Technicians in gloves pull a rack unit of up to 25 kg along its side rails by two of these handles, with up to 200 N on each, and need 30 mm of room behind the grip. Each handle stands on a flat front panel over two 5.5 mm holes, 103 mm apart in height and centred on a front 130 mm high; the holes run through a clamped stack 7.5 mm thick and are reached from behind. The unit works indoors at 10 to 40 C and its front is wiped with isopropanol, and with 500 units a year the need is 1,000 handles.

A bent rod gives grip and both feet in one piece, with no joint to work loose. I use 10 mm 304 stainless, which needs no paint that gloves would wear off.

With 200 N at mid-grip, and the feet taken as free to turn, the rod sees 200 x 103 / 4 / 98 = 52 MPa, about a quarter of its yield strength. Strength alone would allow a thinner rod, but the feet hold M5 threads: 10 mm leaves 2.5 mm of wall around them, 8 mm only 1.5.

The grip's centreline stands 43 mm off the panel, so fingers have 43 - 5 = 38 mm. The bends have a centreline radius of 15 mm, 1.5 times the rod, and leave 28 mm of straight leg. The 15 mm deep drillings stay within that.

An M5 x 16 screw passes the 7.5 mm stack and engages over 8.5 mm. The thread is 12 mm deep, so the screw clamps before it bottoms.

The model, in OpenSCAD:

```openscad
// Handle. The front panel's face is z = 0 and z points out of it; y is height, from the middle of the front.

$fn = 96;

TAPPED_D = 5;
TAPPED = [4.2, 12, 15];  // core, depth of thread, depth drilled
HANDLE_D = 10;
HANDLE_PITCH = 103;
HANDLE_OUT = 43;
HANDLE_R = 15;
eps = 0.01;

y = HANDLE_PITCH / 2;

// A tapped hole, going up from z = 0.
module tapped() {
    translate([0, 0, -eps]) {
        cylinder(d = TAPPED_D, h = TAPPED[1] + eps);
        cylinder(d = TAPPED[0], h = TAPPED[2] + eps);
    }
}

module leg() {
    translate([0, y, 0])
        cylinder(d = HANDLE_D, h = HANDLE_OUT - HANDLE_R + eps);
}

module bend() {
    translate([0, y - HANDLE_R, HANDLE_OUT - HANDLE_R])
        rotate([90, 0, 90])
            rotate_extrude(angle = 90)
                translate([HANDLE_R, 0])
                    circle(d = HANDLE_D);
}

module grip() {
    translate([0, 0, HANDLE_OUT])
        rotate([90, 0, 0])
            cylinder(d = HANDLE_D, h = 2 * (y - HANDLE_R + eps), center = true);
}

difference() {
    union() {
        grip();
        for (side = [0, 1])
            mirror([0, side, 0]) {
                leg();
                bend();
            }
    }
    for (i = [-1, 1])
        translate([0, i * y, 0])
            tapped();
}
```
